- Holds a microplate in front of a dispenser's hood and moves it 152 mm along y, on a drive under the hood.
- Datum: plate centre; x forward, y right, z 0 on the drive's saddle.
- Plate foot: 85.48 (x) by 127.76 (y), ±0.25. It is set in from above, with fingers on its long sides.
- A clip, 5.8 thick, pivots on an M3 shoulder screw at (−84, 63) and pushes the plate's rear right corner forward and left with 3.7 N. Its spring, 3.2 across and 12 long, bows slightly; axis x −96, z 8. At the right end of the travel a fixed post, 4 across and up to z 9, stands at (−97, 69.4) and opens the clip.
- Saddle: M3 clearance holes 20 x 20 about (−93, 42), squaring shoulder 1.5 high at x −107.
- Deck at z −2; its curb, x −78 to −76.6, rises to z 2.5.
- Hood slot: 200 wide, up to z 13; over the whole travel it leaves the arm y 26 to 74.
- Shipping bracket: M3 at (±32, −33).
- A hand may press 35 N at the centre. 70% ethanol. 1,000 a year.

The nest must stay square to the drive although it hangs out in front of it. I mill nest and arm from one piece of 6061 and anodise it. The arm's end lies against the saddle's shoulder.

The nest is 86.2 × 128.4 mm, so the largest plate still has about 0.4 mm of play. A 1 mm chamfer leads it in. Walls 4 mm high stand at three corners only: the long sides stay open for fingers, and the fourth corner belongs to the clip. Round reliefs clear the inside corners, where a cutter leaves a radius.

The floor and arm are 7 mm thick. A groove under the arm passes 0.8 mm above the deck's curb and leaves 3.7 of those 7 mm. Counting only 29 mm of width at that thickness, a 35 N press gives 35 × 79 / (29 × 3.7² / 6) = 42 MPa.

The clip turns on a ledge 5 mm high. Beside it, a block 11 mm high holds the spring in a 4.2 mm pocket, wide enough for it to bow.

The part in build123d (millimetres):

```python
"""Plate carrier."""

from build123d import *

UP = (0, 0, 1)
DOWN = (0, 0, -1)
FRONT = (1, 0, 0)
RIGHT = (0, 1, 0)
SIDES = (-1, 1)
CUT = Mode.SUBTRACT
CLEAR = {3: 3.4, 4: 4.5}
DECK_Z = 85
HATCH_X = (-146, 13)
CURB_T = 1.4
CURB_H = 4.5
FLANGE_Z = 66
BASE_T = 4
BASE_Z = FLANGE_Z + BASE_T
RAIL_H = 13
CARRIAGE_HOLES = 20
SLIDE_Z = BASE_Z + RAIL_H
PLATE_RAIL_X = -2
SADDLE_T = 4
SADDLE_W = 29
CARRIER_AT, CARRIER, CARRIER_T, FENCE_H, LEAD_IN = (91, 74, SLIDE_Z + SADDLE_T), (94, 138), 7, 4, 1
NEST = (86.2, 128.4)
ARM_Y, ARM_X, BLOCK_Y, LEDGE_H = 42, PLATE_RAIL_X - CARRIER_AT[0], 47, 5
CLIP_AT = (-84, 63)
SPRING_X = -12
SPRING_POCKET = 4.2  # in the arm, with room for the spring to bow as the clip turns


def at(way, points):
    """Places whose z axis points that way."""
    return [Plane(p, x_dir=UP if way[2] == 0 else FRONT, z_dir=way).location for p in points]


def level(points, z):
    return [(x, y, z) for x, y in points]


def square(pitch, x=0, y=0):
    return [(x + i * pitch / 2, y + j * pitch / 2) for i in SIDES for j in SIDES]


def both(size):
    return -size / 2, size / 2


def area(u, v, r=0, mode=Mode.ADD):
    """A rectangle between the given limits, in the open sketch."""
    with Locations((sum(u) / 2, sum(v) / 2)):
        RectangleRounded(u[1] - u[0], v[1] - v[0], r, mode=mode) if r else Rectangle(u[1] - u[0], v[1] - v[0], mode=mode)


def slab(x, y, z, r=0, taper=0, mode=Mode.ADD):
    """A block between the given limits, with upright corners of radius r; it narrows from z[0] to z[1] by taper."""
    face = Face.make_rect(x[1] - x[0], y[1] - y[0], Plane((sum(x) / 2, sum(y) / 2, z[0]), FRONT, UP if z[1] > z[0] else DOWN))
    extrude(face.fillet_2d(r, face.vertices()) if r else face, abs(z[1] - z[0]), taper=taper, mode=mode)


def rod(d, z, d_end=None, mode=Mode.ADD):
    """A cylinder or cone from z[0] to z[1] at the open locations."""
    with Locations(at(UP if z[1] > z[0] else DOWN, [(0, 0, z[0])])):
        if d_end:
            Cone(d / 2, d_end / 2, abs(z[1] - z[0]), align=(Align.CENTER, Align.CENTER, Align.MIN), mode=mode)
        else:
            Cylinder(d / 2, abs(z[1] - z[0]), align=(Align.CENTER, Align.CENTER, Align.MIN), mode=mode)


def holes(places, d, depth):
    with Locations(places):
        rod(d, (0, -depth), mode=CUT)


def counterbored(places, d, depth, sink):
    holes(places, CLEAR[d], depth)
    holes(places, 2 * d, sink)


LOCK_THREADS = [(s * 32, -33) for s in SIDES]


def nest(floor, top):
    """Cuts an SBS nest with its lead-in."""
    slab(both(NEST[0]), both(NEST[1]), (floor, top), mode=CUT)
    slab(both(NEST[0] + 2 * LEAD_IN), both(NEST[1] + 2 * LEAD_IN), (top, top - LEAD_IN), 2, 45, CUT)


ARM_SCREWS = square(CARRIAGE_HOLES, ARM_X, ARM_Y)
ARM_EDGE = (ARM_Y - SADDLE_W / 2, ARM_Y + SADDLE_W / 2)
SPRING_SEAT = (CLIP_AT[0] + SPRING_X, ARM_EDGE[1], LEDGE_H + 3)
ARM_BACK, CURB_GROOVE = 14, DECK_Z + CURB_H + 0.8 - CARRIER_AT[2]

x, y, top, back, curb = CARRIER[0] / 2, CARRIER[1] / 2, CARRIER_T + FENCE_H, ARM_X - ARM_BACK, HATCH_X[1] - CARRIER_AT[0]
with BuildPart() as carrier:
    with BuildSketch() as plan:
        Polygon((x, -y), (x, y), (17 - x, y), (11 - x, y - 2.5), (back, y - 2.5), (back, ARM_EDGE[0]), (-x, ARM_EDGE[0]), (-x, -y), align=None)
        fillet([v for v in plan.vertices() if v.X > back + 1], 5)
        area((-35.5, 35.5), (-26, 45), 5, CUT)
    extrude(amount=top)
    nest(CARRIER_T, top)
    with BuildSketch(Plane.XY.offset(CARRIER_T)):  # walls stay at three corners; the long sides are open to a gripper
        area((-120, 60), (-45, 45))
        area((-32, 32), (-80, 80))
        area((-120, 0), (0, BLOCK_Y))
        area((-x, 0), (0, 80))
        with Locations([(i * (NEST[0] / 2 - 1), j * (NEST[1] / 2 - 1)) for i, j in ((1, 1), (1, -1), (-1, -1))]):
            Circle(2.75)
    extrude(amount=FENCE_H, mode=CUT)
    with BuildSketch(Plane.XY.offset(LEDGE_H)) as ledge:  # for the clip
        Polygon((-120, ARM_EDGE[1]), (2 - x, ARM_EDGE[1]), (22 - x, ARM_EDGE[1] + 20), (-120, ARM_EDGE[1] + 20), align=None)
        fillet(ledge.vertices().group_by(Axis.Y)[0].sort_by(Axis.X)[-1], 4)
    extrude(amount=top, mode=CUT)
    counterbored(level(ARM_SCREWS, top), 3, top, FENCE_H)
    holes(level([*LOCK_THREADS, (-57.5, 52), (-72.5, 52), CLIP_AT], top), 3, top)  # threads for the shipping bracket, two spare ones in the block, and the clip's pivot
    slab((curb - 1, curb + CURB_T + 1), (0, y), (0, CURB_GROOVE), mode=CUT)  # rides over the deck's curb
    holes(at(RIGHT, [SPRING_SEAT]), SPRING_POCKET, 6)

result = carrier.part
```
